Close the top, left side and rear of a server power supply's steel tray: 86.4 wide, 38.5 high, 190.5 long. It slides into a close bay beside another. x runs from the left face, y back from the inlet wall's face, z from the floor. The fan wall, from the left side to x 54.4, stands further forward, with its face at y -4.5.

- M3 threads face up at (49.5, 0), (81.4, 5.1), (81.4, 83), (81.4, 184.5), z 37.7; others face left at y 19, 74, 129, 184, z 5.
- A fan pokes through the top: x 4.2 to 44.8, y -3.7 to 24.3.
- The inlet, centred at x 66.7, has a groove on top, y 0 to 1.1, z 33 to 34.5. Lock it in.
- A handle end, screwed on from the left at y -9.5, z 19.25, pulls 45 N forward.
- At the rear, clear a board up to z 9.6 and a roof boss 4 x 7 at x 51, 2 deep; admit 4.5 l/s.
- Two earthing springs, 4.4 wide, grip behind the fan at x 15.3 and 33.7, toes passing down at y 35 to 42.
- Label: 70 x 98.
- A heat sink at 400 V reaches up to z 36 at x 16 to 54.8, y 53 to 122. An insulating film, 0.4 thick, is stuck under the cover at x 3 to 77, y 46 to 146.

300,000 a year.

Everything here can come out of one sheet, so the cover is 0.8 galvanised steel from a progressive die, with inside radii of 0.8. Neighbouring units slide past, so all nine screw holes are countersunk.

The fan's cut-out runs from x 3.8 to 45.2 and back to 25.4, and its rear edge takes the springs. Two slots, 5 x 8, let their toes through. At the front a lip comes down to z 33.3 and drops into the inlet's groove, so the inlet needs no screw.

The left wall runs forward into an ear 8 wide for the handle. Beside the countersink 2.6 x 0.8 is left, so 45 N gives about 22 MPa.

The rear wall stops at z 10.6, 1 above the board. Ten windows of 14.2 x 10.3 give 1,457 mm², or about 3 m/s. A notch 5 x 8 clears the boss. The label lies in a recess 72 x 100 and 0.4 deep, where the bay cannot scuff it. The recess brings the steel down to z 37.3, 1.3 above the live heat sink. That is too little in air alone, so the film must be on before the cover is fitted.

CAD program (FreeCAD, mm):

```python
"""Cover."""

import math

import FreeCAD as App
import Part
from FreeCAD import Vector

W, H, L = 86.4, 38.5, 190.5
T, R = 0.8, 0.8  # sheet, inside bend radius
B = R + T  # outside bend radius
MID = H / 2
PLAY = 0.3
NOSE, STEP_X = -4.5, 54.4  # the fan wall's face and its right end
LEDGE = H - T  # the cover's underside
COVER_SCREWS = [(49.5, 0), (81.4, 5.1), (81.4, 83), (81.4, 184.5)]
SIDE_SCREWS = [(19 + 55 * i, 5) for i in range(4)]  # draw the cover's left wall onto the base's lip
SINK_D = 5.4
SINK_HOLE = 4.3
RECESS_AT, RECESS_SIZE, RECESS_DEPTH = (39.8, 116.5), (72, 100), 0.4  # for the rating label
KEY_X, KEY_W, KEY_L = 51, 5, 8  # notch for the bay's key boss
VENT_SIZE, VENT_PITCH, VENT_Z = (14.2, 10.3), (16.6, 11.9), 23.4
CLIP_Y = 35
CLIP_PITCH = 18.4
CLIP_W = 4.4
CLIP_TOE = 7
FAN_X = 24.5
FAN = 40
FAN_BAY, FAN_BAY_END = (FAN_X - FAN / 2 - 0.4, FAN_X + FAN / 2 + 0.4), 25.4
EAR_W = 8
EAR_L = 9.5
EAR_SCREW_Y = NOSE - 5
SHELL = (19.8, 27.5)
BOARD_Z = 8
BOARD_T = 1.6
DECK = BOARD_Z + BOARD_T


def level(z):
    """The plane at height z, with x and y as its axes."""
    return App.Placement(Vector(0, 0, z), App.Rotation())


def front(y):
    """The plane at y, with x and z as its axes; its normal points out of the front."""
    return App.Placement(Vector(0, y, 0), App.Rotation(Vector(1, 0, 0), 90))


def plate(placement, corners):
    """A flat of the sheet through corners (u, v) or (u, v, radius)."""
    points = [Vector(c[0], c[1], 0) for c in corners]
    flat = Part.Face(Part.makePolygon(points + points[:1])).extrude(Vector(0, 0, T))
    for u, v, radius in (c for c in corners if len(c) == 3):
        middle = Vector(u, v, T / 2)
        edge = min(flat.Edges, key=lambda e: e.CenterOfMass.distanceToPoint(middle))
        flat = flat.makeFillet(radius, [edge])
    flat.Placement = placement
    return flat


def rectangle(u, v, width, length, radius):
    """The rounded corners of a rectangle centred on (u, v)."""
    return [
        (u + i * width / 2, v + j * length / 2, radius)
        for i, j in ((-1, -1), (1, -1), (1, 1), (-1, 1))
    ]


def bend(start, end, corner):
    """A square bend of the sheet about the axis from start to end, bulging toward corner."""
    start = Vector(*start)
    axis = Vector(*end) - start
    out = Vector(*corner).normalize()
    across = axis.cross(out).normalize()
    i, o = R * math.sqrt(0.5), B * math.sqrt(0.5)
    inner0, inner1 = start + out * i - across * i, start + out * i + across * i
    outer0, outer1 = start + out * o - across * o, start + out * o + across * o
    profile = Part.Wire([
        Part.LineSegment(inner0, outer0).toShape(),
        Part.Arc(outer0, start + out * B, outer1).toShape(),
        Part.LineSegment(outer1, inner1).toShape(),
        Part.Arc(inner1, start + out * R, inner0).toShape(),
    ])
    return Part.Face(profile).extrude(axis)


def countersunk(point, direction):
    """The cutter for a 90 degree countersunk hole through the sheet."""
    hole = Part.makeCylinder(SINK_HOLE / 2, T, point, direction)
    sink = Part.makeCone(SINK_D / 2, SINK_HOLE / 2, (SINK_D - SINK_HOLE) / 2, point, direction)
    return hole.fuse(sink)


(bay0, bay1), edge, end, lip, top = FAN_BAY, W - 0.2, W - T - 0.4, MID + SHELL[1] / 2 + PLAY, H - B
key0, key1, ear0, ear1 = KEY_X - KEY_W / 2, KEY_X + KEY_W / 2, MID - EAR_W / 2, MID + EAR_W / 2

cover = plate(level(LEDGE), [
    (B, NOSE), (3.3, NOSE), (3.3, NOSE + 1.2), (bay0 - PLAY, NOSE + 1.2),
    (bay0 - PLAY, FAN_BAY_END, 0.5), (bay1 + PLAY, FAN_BAY_END, 0.5),
    (bay1 + PLAY, NOSE, 0.8), (STEP_X - 0.4, NOSE, 0.8),
    (STEP_X - 0.4, B + T), (STEP_X + 0.4, B + T), (STEP_X + 0.4, B), (edge, B),
    *[p for a, b in ((27.5, 67.5), (119.5, 150))
      for p in ((edge, a), (edge - 0.4, a + 1), (edge - 0.4, b - 1), (edge, b))],
    (edge, L - B), (key1, L - B), (key1, L - KEY_L, 0.8), (key0, L - KEY_L, 0.8), (key0, L - B),
    (B + T, L - B), (B + T, L - B - T), (B, L - B - T),
])

# Left wall with the handle's ear
cover = cover.fuse(bend((B, NOSE, top), (B, L - B - T, top), (-1, 0, 1)))
side = App.Placement(Vector(0, 0, 0), App.Rotation(Vector(1, 1, 1), 120))  # y and z as its axes
cover = cover.fuse(plate(side, [
    (NOSE, top), (NOSE, ear1, 0.4), (NOSE - EAR_L, ear1, 1), (NOSE - EAR_L, ear0, 1),
    (NOSE, ear0, 0.4), (NOSE, T, 0.8), (L, T, 0.8),
    (L, top - T, 0.4), (L - B - T, top - T), (L - B - T, top),
]))

# Front lip, which shuts the inlet in
cover = cover.fuse(bend((STEP_X + 0.4, B, top), (end, B, top), (0, -1, 1)))
cover = cover.fuse(plate(front(T), [
    (STEP_X + 0.4, top), (STEP_X + 0.4, top - 1), (STEP_X + 3, lip, 0.8), (end, lip, 0.8), (end, top),
]))

# Rear grille
for x0, x1 in ((B + T, key0), (key1, end)):
    cover = cover.fuse(bend((x0, L - B, top), (x1, L - B, top), (0, 1, 1)))
cover = cover.fuse(plate(front(L), [
    (B + T, top), (B + T, top - T), (T + 0.4, top - T, 0.4), (T + 0.4, DECK + 1, 0.8),
    (end, DECK + 1, 0.8), (end, top),
    (key1, top), (key1, top - T), (key0, top - T), (key0, top),
]))
vents = [
    plate(front(L), rectangle(W / 2 + i * VENT_PITCH[0], VENT_Z + j * VENT_PITCH[1], *VENT_SIZE, 0.8))
    for i in (-2, -1, 0, 1, 2)
    for j in (-0.5, 0.5)
]
cover = cover.cut(vents)

# Shallow recess for the rating label
recess = plate(level(LEDGE - RECESS_DEPTH), rectangle(
    *RECESS_AT, RECESS_SIZE[0] + 2 * RECESS_DEPTH, RECESS_SIZE[1] + 2 * RECESS_DEPTH, 1 + RECESS_DEPTH
))
floor = min(recess.Faces, key=lambda f: f.CenterOfMass.z)
recess = recess.makeChamfer(RECESS_DEPTH, floor.Edges)
cover = cover.fuse(recess).cut(recess.translated(Vector(0, 0, T)))

screws = [countersunk(Vector(x, y, H), Vector(0, 0, -1)) for x, y in COVER_SCREWS]
screws += [
    countersunk(Vector(0, y, z), Vector(1, 0, 0)) for y, z in ((EAR_SCREW_Y, MID), *SIDE_SCREWS)
]
cover = cover.cut(screws)

# a slot for each clip to dive into
slot_w, slot_l = CLIP_W + 2 * PLAY, CLIP_TOE + 1
slots = [
    Part.makeBox(slot_w, slot_l, T, Vector(x - slot_w / 2, CLIP_Y + CLIP_TOE / 2 - slot_l / 2, LEDGE))
    for x in (FAN_X - CLIP_PITCH / 2, FAN_X + CLIP_PITCH / 2)
]
cover = cover.cut(slots)

result = cover.removeSplitter()
Part.show(result)
```
